Six tool heads travel along a steel beam, and each trails a drag chain. The chains need a tray on top of the beam in which their lower runs lie and can't wander off.

Positions are from the middle of the beam's top face:
- The beam is 160 wide and 2,910 long, between side plates 2,950 apart.
- The chains are 25 wide and lie side by side at 26 mm centres, the outer ones at 65 front and rear.
- Each chain's fixed end is held by an M5 screw into the beam, through the tray. From front to rear these are at 247.5, 148.5 and 49.5 to the left, then 49.5, 148.5 and 247.5 to the right.
- A further M5 thread is at 1,435 left, on the centre line.
- The chains run to the left of their fixed ends; fixed cables leave to the right.
- With the heads at the far left, the front chain's lower run ends at 1,436 left, and each one behind it 99 sooner. The front chain's bend reaches on to 1,497, through a window in the side plate.
- 60 a year.

This is a guide, not a structure, since the beam carries the weight. A stock aluminium channel of 180 x 30 x 2 does it with a saw and a drill, and leaves a smooth floor for plastic chains.

Six chains at 26 mm centres take up 155 mm. The channel is 176 wide inside, which leaves 10.5 mm beside each outer chain. It overhangs the beam by 10 mm on either side. The 30 mm walls keep the lower runs in.

The length of 2,900 carries the chains' lower runs on the left, the longest with 14 to spare, and the cables on the right, and clears each side plate by 25. Only the front chain's bend swings out past the tray's end, by 47. Six of the seven 5.5 mm holes lie under the chains' fixed ends, so the screws that anchor the chains hold the channel too. The seventh keeps down the left end. Its screw's head is wider than the 1 mm between the two middle chains, but even with their bends these stop over 130 short of it.

The part in CadQuery (millimetres):

```python
"""Long trough."""

import cadquery as cq

CLEAR = {3: 3.4, 4: 4.5, 5: 5.5, 6: 6.6, 8: 9, 10: 11, 12: 13.5}
RAIL_HALF = 1450
HEAD_X, HEAD_REACH, HEAD_PITCH = (-1270, -985, -775, -305, -30, 175), 1402, 99
LANES = [-65 + 26 * k for k in range(6)]
TROUGH, TROUGH_SCREW_X = {"long": (180, 30, 2), "cross": (80, 30, 2)}, -1435


def head_range(k):
    """From the left buffer to the right one, less the room that the other heads take."""
    return -HEAD_REACH + k * HEAD_PITCH, HEAD_REACH - (len(HEAD_X) - 1 - k) * HEAD_PITCH


def chain_anchors(which):
    """(x, y from the beam's middle) of each drag chain's fixed end: the middle of its head's travel."""
    return [(sum(head_range(k)) / 2, y) for k, y in enumerate(LANES)] if which == "long" else [(0, 0)]


def trough_screws(which):
    return [(TROUGH_SCREW_X, 0)] + chain_anchors(which)


which = "long"

w, h, t = TROUGH[which]
channel = cq.Workplane("XY", origin=(0, 0, t)).box(
    2 * RAIL_HALF, w - 2 * t, h - t, centered=(True, True, False)
)
screw_holes = cq.Workplane("XY").pushPoints(trough_screws(which)).circle(CLEAR[5] / 2).extrude(t)

result = (
    cq.Workplane("XY")
    .box(2 * RAIL_HALF, w, h, centered=(True, True, False))
    .cut(channel)
    .cut(screw_holes)
)
```
